- Closes the underside of a small toy drone and holds its circuit board up against the part above.
- Datum: the drone's axis and foot plane, x and y in the board's plane.
- It lies inside a round skirt of 23.24 mm inner radius, and may not stand below the foot plane.
- The board's underside is at 4.2 mm. Its two 1.4 mm holes are at radius 20.7 mm, at 45 and 225 degrees, under bosses with 0.9 mm holes. Props press on the board from above at radius 14.6 mm, at 135 and 315 degrees.
- One size of screw serves the whole drone: 1.2 x 4 mm, with a 2.3 mm head. The board is 0.8 mm thick.
- An infrared receiver at (-5, -7.6) and its lamp at (3.8, -7.6) look down at the floor. The lamp's light must not reach the receiver inside the drone.
- As light as possible; 100,000 a year.

One light moulding can close the drone, clamp the board and screen the lamp. It is a 0.8 mm disc of black polypropylene, 46.3 mm across, which leaves 0.1 mm to the skirt all round.

Two hollow posts rise to the board at its holes. They are counterbored from below until 0.8 mm is left under the board. The screw passes that and the board's 0.8 mm, and bites 2.4 mm into the boss, with its head sunk inside. Two pins of 1.4 mm stand opposite the props, so the board is pinched there and not bent.

The receiver has a window of 6.4 x 6 mm and the lamp a 3.5 mm hole. A round hood, 4.8 mm inside, closes on the board round the lamp and keeps its light from the receiver. Two curved slots save weight. A flat, 0.5 mm deep, on the rim gives the gate's stub room inside the skirt.

CAD program (CadQuery, mm):

```python
"""Under cover. The drone's foot plane lies at z = 18.8 (WELL_Z), so heights above the foot are z less 18.8."""

from math import cos, radians, sin, tan
import cadquery as cq

DRAFT, RIB_DRAFT = 1, 0.6
PLAY = 0.2  # on the diameter, between the cover and the skirt
GATE_ROOM = 0.5  # for the stub that a gate leaves
WELL_Z = 18.8
SHELL = 0.8
CLEAR_D = 1.4
FLOOR_R = 24.2
SKIRT_LEAN = 0.16
SKIRT_R = FLOOR_R - SKIRT_LEAN  # at its foot
VENT_WIDE = 3.5
COVER_VENTS = [(19, 90, (155, 335))]
BOARD_Z = 23
BOARD_SCREW_R, BOARD_SCREW_ANGLE, BOARD_PROP_R = 20.7, 45, 14.6
HEIGHT_EYE = (-5, -7.6)
HEIGHT_LAMP = (3.8, -7.6)
LAMP_HOOD_D = 4.8  # inside the hood that keeps the height lamp's own light from the sensor
COVER_SCREW_Z = BOARD_Z - SHELL


def polar(r, angle):
    return r * cos(radians(angle)), r * sin(radians(angle))


def level(z):
    return cq.Workplane("XY", origin=(0, 0, z))


def post(points, d, z0, z1, draft):
    """A round boss, peg or hole at each of the points: d at z0, wider by the draft at z1."""
    height = abs(z1 - z0)
    far = d / 2 + height * tan(radians(draft))
    low, high = (d / 2, far) if z1 > z0 else (far, d / 2)
    cone = cq.Solid.makeCone(low, high, height)
    return level(min(z0, z1)).pushPoints(points).eachpoint(lambda loc: cone.moved(loc), True)


def vent(r, sweep, angle):
    """A curved slot, to save weight."""
    start, end = angle - sweep / 2, angle + sweep / 2
    inner, outer = r - VENT_WIDE / 2, r + VENT_WIDE / 2

    def tip(a, side):
        (x, y), (dx, dy) = polar(r, a), polar(VENT_WIDE / 2, a + side * 90)
        return x + dx, y + dy

    return (
        level(WELL_Z)
        .moveTo(*polar(outer, start))
        .threePointArc(polar(outer, angle), polar(outer, end))
        .threePointArc(tip(end, 1), polar(inner, end))
        .threePointArc(polar(inner, angle), polar(inner, start))
        .threePointArc(tip(start, -1), polar(outer, start))
        .close()
        .extrude(SHELL)
    )


def board_screws():
    return [polar(BOARD_SCREW_R, BOARD_SCREW_ANGLE + a) for a in (0, 180)]


def make_under_cover():
    r, top = SKIRT_R - SHELL - PLAY / 2, WELL_Z + SHELL
    cover = level(WELL_Z).circle(r).extrude(SHELL)
    # a flat for the gate
    cover = cover.cut(
        cq.Workplane("XY", origin=(r - GATE_ROOM, 0, WELL_Z)).box(2 * GATE_ROOM, 2 * r, SHELL, centered=(False, True, False))
    )
    for vent_r, sweep, angles in COVER_VENTS:
        for angle in angles:
            cover = cover.cut(vent(vent_r, sweep, angle))

    # windows for the height sensor and its lamp
    cover = cover.cut(level(WELL_Z).center(*HEIGHT_EYE).rect(6.4, 6).extrude(SHELL).edges("|Z").fillet(1))
    cover = cover.cut(level(WELL_Z).center(*HEIGHT_LAMP).circle(VENT_WIDE / 2).extrude(SHELL))

    # the lamp's hood, which closes on the board
    cover = cover.union(
        post([HEIGHT_LAMP], LAMP_HOOD_D + 2 * SHELL, BOARD_Z, top, RIB_DRAFT)
        .cut(post([HEIGHT_LAMP], LAMP_HOOD_D, top, BOARD_Z, RIB_DRAFT))
    )

    props = [polar(BOARD_PROP_R, BOARD_SCREW_ANGLE + a) for a in (90, 270)]
    cover = cover.union(post(props, 1.4, BOARD_Z, top, DRAFT))

    screws = board_screws()
    return (
        cover.union(post(screws, 4.4, BOARD_Z, top, DRAFT))
        .cut(post(screws, 2.7, COVER_SCREW_Z, WELL_Z, DRAFT))
        .cut(level(WELL_Z).pushPoints(screws).circle(CLEAR_D / 2).extrude(BOARD_Z - WELL_Z))
    )


result = make_under_cover()
```
